This upright carries the moving end of a cable chain on a robot track. It stands on the leg of a flat arm, 40 mm wide across the track and 15 mm thick, and holds up a plate 140 mm across the track, 50 mm along it and 15 mm thick. The gap between the two is 166 mm.

The chain is bolted to the plate's middle, through M6 threads 40 mm either side of it; the screws come through from above. Your piece has to stand under one end of the plate, because the arm's leg lies 60 mm to the side of the plate's middle. The chain pulls 100 N along the track, either way, and weighs down with another 100 N. Build 40 a year.

Its length is settled at 166 mm, so I only choose the section: 20 mm across the track and 50 mm along it.

The long side lies in the direction of the pull and matches the plate's 50 mm, which gives a weld along the full edge. The short side leaves 10 mm of the arm's leg free on each side for a fillet. It also ends 7 mm short of the nearest M6 thread, so the through threads stay open below.

Loads are small. The pull acts at the chain's mid-height, about 214 mm up, 21 N m, or 2.6 MPa at the foot. It also lies 60 mm to one side, and so twists the post with 6 N m, about 1.2 MPa in shear. The weight sits 60 mm to one side too and adds 6 N m of bending, about 2 MPa. A thinner bar would carry that, but this section also holds the plate square during welding.

I saw it from S235 flat bar with no holes or machining. It is welded at both ends and painted with the arm.

CAD program (FreeCAD, mm):

```python
"""Tow post."""

import FreeCAD as App
import Part
from FreeCAD import Vector

STAND_H = 830
STAND_Z = 35
STAND_TOP = STAND_Z + STAND_H
FOOT_T = 15
BED_Z = STAND_TOP + FOOT_T
BEAM_H = 100
RAIL_PAD_T = 25
DECK_Z = BED_Z + BEAM_H
RAIL_Z = DECK_Z + RAIL_PAD_T
BLOCK_H = 60
CAR_T = 39
CAR_Z = RAIL_Z + BLOCK_H
CAR_TOP = CAR_Z + CAR_T
TRAY_T = 2
CHAIN_H = 65
CHAIN_R = 215
CHAIN_Z = BED_Z + TRAY_T + CHAIN_H / 2
TOW_T = 15
TOW_LIFT = 12
TOW_POST = (20, 50)
TOW_PLATE = (140, 50, 15)
TOW_POST_H = CHAIN_Z + 2 * CHAIN_R - CHAIN_H / 2 - (CAR_TOP + TOW_LIFT + TOW_T) - TOW_PLATE[2]

post = Part.makeBox(*TOW_POST, TOW_POST_H, Vector(-TOW_POST[0] / 2, -TOW_POST[1] / 2, 0))

result = post
Part.show(result)
```
